A milling head's slowest step needs a driven gear for a 20-tooth pinion of module 3, 20° pressure angle and 20 mm face, at 93 mm centres, which slides in from above at standstill. Measured from the gear's lower face, the pinion meshes from 0 to 20 mm, the next gear on the shaft stands on this one at 48 mm, and a rotating gear 99 mm across passes beside it from 22 to 42 mm on the pinion's axis. The shaft is 44.98 mm across, with a 14 mm key that stands 3.5 mm out, has 0.4 mm chamfers and gives 37 mm of straight length; the load is 144 N m in both directions, under sprayed oil, in 60 gearboxes a year.

Module 3 at 93 mm centres leaves 42 teeth beside the pinion's 20. At 144 N m the tooth force is 144 / 0.063 = 2.3 kN. Case-hardened 20MnCr5 carries it and stands the knocks of shifting; the gear is turned, broached and hobbed, and its bore and flanks are ground after hardening.

Only the upper tooth ends are pointed, to a 120° roof, since the pinion always enters there. The rim is 20 mm wide and flush with the lower face.

The hub runs on to 48 mm and so spaces the next gear without a loose ring. Its 66 mm diameter leaves 93 - 33 - 49.5 = 10.5 mm to the gear passing beside it, and 6.7 mm of wall over the keyway. The key bears 6.4 kN / (3.1 x 37 mm) = 56 N/mm². A 2 mm radius joins hub and rim.

CAD program (CadQuery, mm):

```python
"""Slow gear."""

import cadquery as cq
from math import acos, atan2, cos, degrees, dist, hypot, pi, radians, sin, sqrt, tan


def polar(radius, angle, centre=(0, 0)):
    return centre[0] + radius * cos(radians(angle)), centre[1] + radius * sin(radians(angle))


def heading(start, end):
    return degrees(atan2(end[1] - start[1], end[0] - start[0]))


KEY_14 = (14, 9, 5.5, 3.8)
KEYWAY_ROOT = 0.6
MOTOR_AT = (-182, 0)
PRESSURE_ANGLE, FLANK_PLAY = 20, 0.06
INPUT_MODULE, HELIX, INPUT_PAIR = 2.5, 15, (26, 36)
CHANGE_MODULE = 3
SLOW_PAIR, FAST_PAIR = (20, 42), (31, 31)
FINAL_MODULE = 4
FINAL_PAIR = (18, 52)
TOOTH_ROOF, ROOF_START = 120, 0.1  # the pointed ends of teeth that slide into mesh: included angle; where they run out, over the root
ROOF_SLOPE = 1 / tan(radians(TOOTH_ROOF / 2))
VALLEY_SLOPE = sqrt(1 - ROOF_SLOPE ** 2)  # outward, between two roofs, which thus lean 45 degrees to the gear's face
STEP_FACE = 20
INPUT_CENTRES = INPUT_MODULE * sum(INPUT_PAIR) / 2 / cos(radians(HELIX))
CHANGE_CENTRES = CHANGE_MODULE * sum(FAST_PAIR) / 2
FIRST_AT = polar(INPUT_CENTRES, 203, MOTOR_AT)
THIRD_AT = polar(FINAL_MODULE * sum(FINAL_PAIR) / 2, 193)
SECOND_AT = polar(CHANGE_CENTRES, heading(FIRST_AT, THIRD_AT) + degrees(acos(dist(FIRST_AT, THIRD_AT) / 2 / CHANGE_CENTRES)), FIRST_AT)
SECOND_D = 45
FIXED_HUB = 66
HUB_ROOT = 2
HUB_EDGE = 0.5
SPEED_Z = 430
SPEED_SWING = 52.5
SPEED_ARM = 58
SPEED_SHIFT = round(SPEED_ARM * sin(radians(SPEED_SWING)))
COLLAR_LENGTH = 28
STEP_PITCH = STEP_FACE + 2
TRIPLE_COLLAR_Z = SPEED_Z - COLLAR_LENGTH / 2
TRIPLE_Z = TRIPLE_COLLAR_Z + 1 - 3 * STEP_PITCH
SLOW_Z = TRIPLE_Z - SPEED_SHIFT
STACK = (SLOW_Z, 353)  # where the hubs on the second shaft meet


def seat_bore(diameter, length):
    """Through a hub, with a lead-in at each end."""
    r = diameter / 2
    return (
        cq.Workplane("XZ")
        .polyline([(0, 0), (r + 0.5, 0), (r, 0.5), (r, length - 0.5), (r + 0.5, length), (0, length)])
        .close()
        .revolve(360, (0, 0, 0), (0, 1, 0))
    )


def keyway(shaft, key, length):
    return (
        cq.Workplane()
        .box(shaft / 2 + key[3], key[0], length, centered=(False, True, False))
        .edges("|Z and >X")
        .fillet(KEYWAY_ROOT)
    )


def tooth_flank(module, teeth):
    """Radius and angle from the tooth's middle, root to tip, as the hob's rounded corner and straight flank generate them."""
    radius, slope, corner = module * teeth / 2, radians(PRESSURE_ANGLE), 0.2 * module
    half, centre_depth = pi * module / 4 - FLANK_PLAY, 1.25 * module - corner
    centre = half + centre_depth * tan(slope) + corner / cos(slope)
    hob = [(centre - corner * cos(n), centre_depth + corner * sin(n), n) for n in map(radians, (90, 68, 50, 38, 29))]
    spread_squared = 1 + 1 / tan(slope) ** 2
    tip = (radius - sqrt(radius ** 2 + spread_squared * ((radius + module) ** 2 - radius ** 2))) / spread_squared
    hob += [(half + depth * tan(slope), depth, slope) for depth in (0.9 * module, 0.5 * module, 0, tip / 2, tip)]
    flank = []
    for along, depth, normal in hob:
        aside = -depth / tan(normal)
        flank.append((hypot(radius - depth, aside), degrees(atan2(aside, radius - depth) + (along - aside) / radius)))
    return flank


def gear_section(module, teeth, turn):
    def at(radius, angle):
        return cq.Vector(*polar(radius, angle))

    flank = tooth_flank(module, teeth)
    (root, root_angle), pitch, edges = flank[0], 360 / teeth, []
    for k in range(teeth):
        middle = turn + k * pitch
        rising, falling = ([at(r, middle + side * a) for r, a in flank] for side in (-1, 1))
        edges += [
            cq.Edge.makeSpline(rising),
            cq.Edge.makeThreePointArc(rising[-1], at(flank[-1][0], middle), falling[-1]),
            cq.Edge.makeSpline(falling),
            cq.Edge.makeThreePointArc(falling[0], at(root, middle + pitch / 2), at(root, middle + pitch - root_angle)),
        ]
    return cq.Wire.assembleEdges(edges)


def tooth_valley(module, teeth):
    """A vee along x that deepens from the root outward, and so slopes the ends of the teeth on both its sides."""
    side, reach = 2 * module, 3 * module
    root = module * (teeth / 2 - 1.25)
    vee = (
        cq.Workplane("YZ", origin=(root + ROOF_START, 0, 0))
        .polyline([(0, 0), (side, side * ROOF_SLOPE), (side, reach), (-side, reach), (-side, side * ROOF_SLOPE)])
        .close()
        .val()
    )
    return cq.Solid.extrudeLinear(vee, [], cq.Vector(reach, 0, -reach * VALLEY_SLOPE))


teeth, length = SLOW_PAIR[1], STACK[1] - STACK[0]
turn = heading(SECOND_AT, FIRST_AT) + 180 / teeth

gear = cq.Workplane().newObject([gear_section(CHANGE_MODULE, teeth, turn)]).toPending().extrude(STEP_FACE)

valley = tooth_valley(CHANGE_MODULE, teeth)
valleys = (
    cq.Workplane(origin=(0, 0, STEP_FACE))
    .polarArray(0, turn + 180 / teeth, 360, teeth)
    .eachpoint(lambda location: valley.moved(location))
)
gear = gear.cut(valleys)

hub = cq.Workplane().circle(FIXED_HUB / 2).extrude(length).faces(">Z").edges().chamfer(HUB_EDGE)

# The edge in which the hub meets the gear's face
gear = (
    gear.union(hub)
    .edges("%CIRCLE")
    .filter(lambda e: abs(2 * e.radius() - FIXED_HUB) < 0.01 and abs(e.Center().z - STEP_FACE) < 0.01)
    .fillet(HUB_ROOT)
)

result = gear.cut(seat_bore(SECOND_D, length)).cut(keyway(SECOND_D, KEY_14, length))
```
